A toy-size tracked robot needs a drive sprocket for its rubber track. Distances across are from the track's middle, outboard positive.

- Track: 5.76 mm a link, 12 links a turn, pitch radius 11. Its inner face runs at radius 10.4, and its band reaches 5.9 to each side of the middle.
- Connectors along both edges, 5.2 to 7.5 from the middle, 4.2 long, leave gaps of about 1.5 for teeth.
- Guide lugs in the middle are 2.4 wide and reach in to radius 8.4.
- Shaft: 2.5 steel, ending at +5.0, knurled over its last 7. No screw head may show outside.
- Inboard: a hull notch 6.5 wide, and the gearbox's face at -14.6.
- A road wheel comes within 13.0 of the shaft's axis.
- Pull up to 9.1 N, 0.10 N m, both ways.
- Dust and hair; 100,000 a year.

The track has gaps along both edges and lugs in the middle, so the sprocket is two toothed discs with a drum between them. All of it is one ABS moulding from a split cavity.

Each disc has twelve teeth and is 1.6 wide. The tips stand at radius 11.9: 1.5 into the connectors, and 1 mm clear of the road wheel. Flanks of 18° are steep enough for friction to keep the rubber from climbing them.

Two rings of radius 10.4 carry the band. The lugs run in the 2.8 mm groove between them, with 1.4 free below their tips.

The bore grips the knurl at 2.46 over its 7 mm and is closed on the outside by a cap, so no screw is needed. Further in it opens to 2.7, which makes pressing on easier. The hub, 5.4 thick, passes through the hull's notch and ends at -14.

A deep pocket from the inboard side leaves the drum's wall about 1.2 thick and avoids sink marks there. The outer end stays thicker, 2.0 to 2.4 and as much as 3.4 over the shaft's end, so the middle of the cap can still sink. Before the mould is cut, the bore should run on to +6.5, which leaves 1.9 there; a stop on the press then sets the shaft's end at +5.0.

The part in CadQuery (millimetres):

```python
"""Sprocket."""

import math
import cadquery as cq

DRAFT = 0.6
LEAN = math.tan(math.radians(DRAFT))
PLAY = 0.2  # on the diameter, where the bore is free of the shaft
LEAD_IN = 0.3
RIB_T = 1.2
TRACK_Y = 40.5
TEETH, ROOT_D, TIP_LAND, FLANK_H, GULLET_NICK_D = 12, 19.6, 0.5, 1.2, 0.9
SPROCKET_TIP_D, SPROCKET_FLANK = 23.8, 18  # 1.5 into the connectors on 1.4 of width, with flanks inside rubber's friction angle
DISC_IN, DISC_OUT, DRUM_D = 6.1, 7.7, 14
RING_IN, RING_OUT = 1.4, 2.7
CAP_D = 10.4
CAP_H = 0.4
DIMPLE_CIRCLE_D = 13.4
SPROCKET_HUB_D, SPROCKET_HUB_Y = 5.4, 26.5
PITCH_R = 11
BAND_IN = -0.6
SHAFT_D = 2.5
SHAFT_END_Y = 45.5
KNURL_L = 7
PRESS = 0.04


def polar(r, angle):
    return r * math.cos(math.radians(angle)), r * math.sin(math.radians(angle))


def boss(z, d, h):
    """A drafted boss, d across at its tip, h down from z."""
    return turned([(0, z), (d / 2 + h * LEAN, z), (d / 2, z - h), (0, z - h)])


def turned(profile):
    """Revolves (radius, z) points about z."""
    return cq.Workplane("XZ").polyline(profile).close().revolve(360, (0, 0, 0), (0, 1, 0))


def dimples(z, circle_r, count, start, r_bottom, r_top, depth):
    cone = cq.Solid.makeCone(r_bottom, r_top, depth)
    return (
        cq.Workplane("XY", origin=(0, 0, z))
        .polarArray(circle_r, start, 360, count)
        .eachpoint(lambda loc: cone.moved(loc), useLocalCoordinates=True)
    )


def toothed_disc(z, tip_d, flank):
    tip_r, foot_r = tip_d / 2, tip_d / 2 - FLANK_H
    tip, foot = math.degrees(TIP_LAND / tip_d), math.degrees((TIP_LAND / 2 + FLANK_H * math.tan(math.radians(flank))) / foot_r)
    plane = cq.Workplane("XY", origin=(0, 0, z))
    disc = plane.moveTo(*polar(foot_r, -foot))
    for k in range(TEETH):
        a, b = 360 * k / TEETH, 360 * (k + 1) / TEETH
        disc = (
            disc.lineTo(*polar(tip_r, a - tip))
            .lineTo(*polar(tip_r, a + tip))
            .lineTo(*polar(foot_r, a + foot))
            .threePointArc(polar(ROOT_D / 2, (a + b) / 2), polar(foot_r, b - foot))
        )
    nicks = (
        plane.polarArray(ROOT_D / 2 + 0.2, 180 / TEETH, 360, TEETH)
        .circle(GULLET_NICK_D / 2)
        .extrude(DISC_OUT - DISC_IN)
    )
    return disc.close().extrude(DISC_OUT - DISC_IN).cut(nicks)


def toothed_drum(tip_d, flank):
    """Two toothed discs, and two rings that carry the track and guide its lugs."""
    drum, ring, cheek = DRUM_D / 2, PITCH_R + BAND_IN, ROOT_D / 2 - 0.4
    half = [(drum, RING_IN - 0.1), (ring, RING_IN + 0.1), (ring, RING_OUT - 0.1), (drum, RING_OUT + 0.1), (drum, DISC_IN - 0.15), (cheek, DISC_IN), (cheek, DISC_OUT), (0, DISC_OUT)]
    body = turned([(r, -z) for r, z in reversed(half)] + half)
    for z in (-DISC_OUT, DISC_IN):
        body = body.union(toothed_disc(z, tip_d, flank))
    cap = turned([(0, DISC_OUT), (CAP_D / 2, DISC_OUT), (CAP_D / 2 - 0.2, DISC_OUT + CAP_H), (0, DISC_OUT + CAP_H)])
    return body.union(cap).cut(dimples(DISC_OUT - 0.3, DIMPLE_CIRCLE_D / 2, TEETH, 180 / TEETH, 0.25, 0.45, 0.3))


def drum_pocket(hub, top):
    wide = DRUM_D / 2 - RIB_T + 0.1
    return turned([(hub, -DISC_OUT), (wide, -DISC_OUT), (wide - 0.2, top), (hub + 0.2, top)])


end, seat, face = SPROCKET_HUB_Y - TRACK_Y, SHAFT_END_Y - TRACK_Y, DISC_OUT + CAP_H
tight, easy = (SHAFT_D - PRESS) / 2, (SHAFT_D + PLAY) / 2
bore = turned([(0, seat), (tight, seat), (tight, seat - KNURL_L - 1), (easy, seat - KNURL_L - 1.5), (easy + 0.12, end + LEAD_IN), (easy + 0.12 + LEAD_IN, end), (0, end)])
button = turned([(0, face), (2.3, face), (1.9, face + 0.3), (0, face + 0.3)])

result = (
    toothed_drum(SPROCKET_TIP_D, SPROCKET_FLANK)
    .cut(drum_pocket(SPROCKET_HUB_D / 2, DISC_IN - 0.4))
    .union(boss(-DISC_OUT, SPROCKET_HUB_D - 0.15, -DISC_OUT - end))
    .cut(bore)
    .union(button)
    .cut(dimples(face - 0.5, 3.6, 8, 0, 0.5, 0.75, 0.5))
)
```
